In a mower's charging dock, an upright piece holds the two charging contacts and the circuit board under a removable hood. Heights are from the lawn, y from the centre plane.

- It stands on the base at height 29, in a slot 20 mm deep, with M4 bolts at y ±70. Two buttresses back it at y ±80 up to height 86.
- Two spring contacts, 14 wide, lie on its top at height 232, y ±31, each on an M3 bolt. Each is pushed up with as much as 10 N, 102 mm in front of its bolt; its rear end lies 7 mm behind the bolt.
- Board: 90 high, 120 wide, centred at height 140, screws at ±39 by ±54, reached from the back.
- The hood slides down over it, 210 wide inside at its foot, 207 at height 69, 187 at 120 and 181 at 180. It must hold, yet come off by hand; each side has a window 12 wide and 22 high, centred at height 46, 8 behind the slot.
- Outdoors, drip-proof only; 50,000 a year.

The contact load sets the top: 10 N at 102 mm pries on the bolt with 10 × 109 / 7 = 156 N. A plain 2.5 mm wall would bend under that, so a pair of gussets runs down beside each nut, 8 mm either side of the bolt.

I mould the tower in ASA, which bears sunlight, as a tray standing on edge. The closed face looks at the mower and the open side faces back, so one pull of the mould forms the walls, the gussets and four board posts, and the board goes in from behind. The outline narrows upward inside the hood. Two inner ribs at y ±80 stand against the buttresses and carry the push of docking into the base. Low on each side a springy arm carries a button with a sloped top. The hood pushes it in on the way down, and two fingers release it. The button stands 1 mm in the hood's way, its middle only 8 mm behind the side wall, and an arm that began at the wall's edge would strain by 1.5 × 2.2 × 1 / 8² = 5 %, where ASA bears about 2 %. So two slits 2 mm wide run 16 mm forward from the side wall's open edge, just above and below the arm; the same pull of the mould forms them. The arm now bends over 24 mm, and the 2.5 mm wall at its root strains by 1.5 × 2.5 × 1 / 24² = 0.7 %. As the arm tilts, the hood bears on the button's front edge, 18 mm from the root, and there 1 mm makes it 1.5 × 2.5 × 1 / 18² = 1.2 %. The button's underside lies 0.2 mm above the window's lower edge; 0.3 mm lower, it would catch there instead of springing out. Shallow slots at the top stop the contacts from turning.

The part in FreeCAD (millimetres):

```python
"""Dock tower. A tray that stands on edge: its closed face looks at the mower, and the hood snaps over it. x runs toward the mower, and the base's slot lies from x = -500 to -480."""

import math
import FreeCAD as App
import Part
from FreeCAD import Vector

SMALL_PILOT = 2.3
DOCK_AT = (-492, 0, 140)
DOCK_SCREWS = [(x, y) for x in (-39, 39) for y in (-54, 54)]
STRIP_AT = (-388, 31, 249)
PEDESTAL_TOP = 29
TOWER_X, TOWER_TOP_Z, TOWER_WALL = (-500, -480), 232, 2.5
TOWER_SECTION = [(103.4, PEDESTAL_TOP, 2), (102.4, 66, 4), (91, 84, 4), (86, 200, 10), (58, TOWER_TOP_Z, 10)]
TOWER_BOLTS = [(-491, y) for y in (-70, 70)]
LEAF_BOLT_X = -491
BUTTRESS_Y, BUTTRESS_TOP = 80, 86
LATCH_AT, LATCH_SIZE, LATCH_BARB = (-508, 46), (12, 22), 105.8
LEAF_WIDTH = 14
GUSSET_Y, GUSSET_FOOT = 8, 190  # beside each leaf's nut

YZ = App.Placement(Vector(0, 0, 0), App.Rotation(Vector(1, 1, 1), 120))  # normal +x
XZ = App.Placement(Vector(0, 0, 0), App.Rotation(Vector(1, 0, 0), 90))  # normal -y


def lean(height, draft):
    return abs(height) * math.tan(math.radians(draft))


def oblong(x0, x1, y0, y1, r=0):
    return [(x0, y0, r), (x1, y0, r), (x1, y1, r), (x0, y1, r)]


def sketch(corners, on, offset, grow=0.0):
    """A face through corners (u, v) or (u, v, radius), grown outward by grow."""
    points, radii = [Vector(c[0], c[1], offset) for c in corners], [c[2] if len(c) > 2 else 0 for c in corners]
    if sum(a.cross(b).z for a, b in zip(points, points[1:] + points[:1])) < 0:
        points, radii = points[::-1], radii[::-1]
    bends = []
    for k, (p, r) in enumerate(zip(points, radii)):
        a, b = (p - points[k - 1]).normalize(), (points[(k + 1) % len(points)] - p).normalize()
        turn, out = math.atan2(a.cross(b).z, a.dot(b)), Vector(a.y + b.y, -a.x - b.x, 0).normalize()
        p, r = p + out * (grow / math.cos(turn / 2)), r and max(r + grow * math.copysign(1, turn), 0.4)
        run = r * abs(math.tan(turn / 2))
        middle = p - out * math.copysign(r / math.cos(turn / 2) - r, turn)
        bends.append((on.multVec(p - a * run), on.multVec(middle), on.multVec(p + b * run), r))
    edges = []
    for (start, middle, end, r), following in zip(bends, bends[1:] + bends[:1]):
        if r:
            edges.append(Part.Arc(start, middle, end).toShape())
        edges.append(Part.LineSegment(end, following[0]).toShape())
    return Part.Face(Part.Wire(edges))


def prism(corners, on, z0, z1, draft=1.0, grow=0.0):
    """The outline at z0, narrowing toward z1."""
    levels = [(z0, grow), (z1, grow - lean(z1 - z0, draft))]
    return Part.makeLoft([sketch(corners, on, z, g).OuterWire for z, g in levels], True, True)


def block(x0, x1, y0, y1, z0, z1):
    return Part.makeBox(x1 - x0, y1 - y0, z1 - z0, Vector(x0, y0, z0))


def both_sides(shapes):
    return [shape for half in shapes for shape in (half, half.mirror(Vector(0, 0, 0), Vector(0, 1, 0)))]


LATCH_PLAN = oblong(LATCH_AT[0] - LATCH_SIZE[0] / 2, LATCH_AT[0] + LATCH_SIZE[0] / 2, LATCH_AT[1] - LATCH_SIZE[1] / 2, LATCH_AT[1] + LATCH_SIZE[1] / 2, LATCH_SIZE[0] / 2 - 0.3)

(x0, x1), (x, z), wall = TOWER_X, LATCH_AT, TOWER_WALL
outline = [(-y, v, r) for y, v, r in TOWER_SECTION[::-1]] + TOWER_SECTION
tray = prism(outline, YZ, x0, x1)
tower = tray.fuse([
    block(x0, x1, -100, 100, PEDESTAL_TOP, PEDESTAL_TOP + 1),
    block(x0, x1, -50, 50, TOWER_TOP_Z - 1, TOWER_TOP_Z + 1.2),
]).removeSplitter()
tower = tower.cut([
    block(x0, x1, y - LEAF_WIDTH / 2 - 0.3, y + LEAF_WIDTH / 2 + 0.3, TOWER_TOP_Z, TOWER_TOP_Z + 2)
    for y in (-STRIP_AT[1], STRIP_AT[1])
])
tower = tower.cut(prism(outline, YZ, x0, x1 - wall, 1, -wall)).removeSplitter()

buttresses = [
    prism(oblong(s * BUTTRESS_Y - 1.5, s * BUTTRESS_Y + 1.5, PEDESTAL_TOP + 1, BUTTRESS_TOP + 40), YZ, x1 - wall + 0.5, x0)
    for s in (-1, 1)
]
tower = tower.fuse(buttresses).removeSplitter()

gusset = sketch([(x1 - 1, GUSSET_FOOT), (x1 - 1, TOWER_TOP_Z - 1), (x0 + 1, TOWER_TOP_Z - 1), (x0 + 1, TOWER_TOP_Z - 10), (x1 - 4, GUSSET_FOOT)], XZ, 60).extrude(Vector(0, 120, 0))
gussets = [
    prism(oblong(y - 1, y + 1, GUSSET_FOOT, TOWER_TOP_Z), YZ, x1 - 1, x0).common(gusset)
    for y in [s * STRIP_AT[1] + t * GUSSET_Y for s in (-1, 1) for t in (-1, 1)]
]
tower = tower.fuse(gussets).removeSplitter()

arm = prism(oblong(100.6, 102.8, z - 12, z + 12), YZ, x0 + 1, x - 9)
lead_in = sketch([(LATCH_BARB, z - 3), (102.6, z + 11), (110, z + 11), (110, z - 3)], YZ, x - 10).extrude(Vector(20, 0, 0))
button = prism(LATCH_PLAN, XZ, -102, -LATCH_BARB, 1, -0.1).cut(lead_in)
tower = tower.fuse(both_sides([arm, button])).removeSplitter()

# slits above and below each arm carry its root 16 mm forward into the side wall; their ends are rounded
slits = [
    sketch([(x0 - 1, z + v - 1), (x0 + 16, z + v - 0.7, 0.6), (x0 + 16, z + v + 0.7, 0.6), (x0 - 1, z + v + 1)], XZ, -99).extrude(Vector(0, 6, 0))
    for v in (-13, 13)
]
tower = tower.cut(both_sides(slits)).removeSplitter()

depth = x1 - wall - DOCK_AT[0]
bosses = [
    Part.makeCone(7.4 / 2, 7.4 / 2 - lean(depth, 1), depth, Vector(x1 - wall, v, DOCK_AT[2] + u), Vector(-1, 0, 0))
    for u, v in DOCK_SCREWS
]
pilots = [
    Part.makeCylinder(SMALL_PILOT / 2, depth, Vector(DOCK_AT[0], v, DOCK_AT[2] + u), Vector(1, 0, 0))
    for u, v in DOCK_SCREWS
]
tower = tower.fuse(bosses).removeSplitter().cut(pilots)

bolt_holes = [Part.makeCylinder(4.4 / 2, 4, Vector(bx, by, PEDESTAL_TOP)) for bx, by in TOWER_BOLTS]
bolt_holes += [Part.makeCylinder(3.3 / 2, 4, Vector(LEAF_BOLT_X, s * STRIP_AT[1], TOWER_TOP_Z - 4)) for s in (-1, 1)]
tower = tower.cut(bolt_holes).removeSplitter()

result = tower
Part.show(result)
```
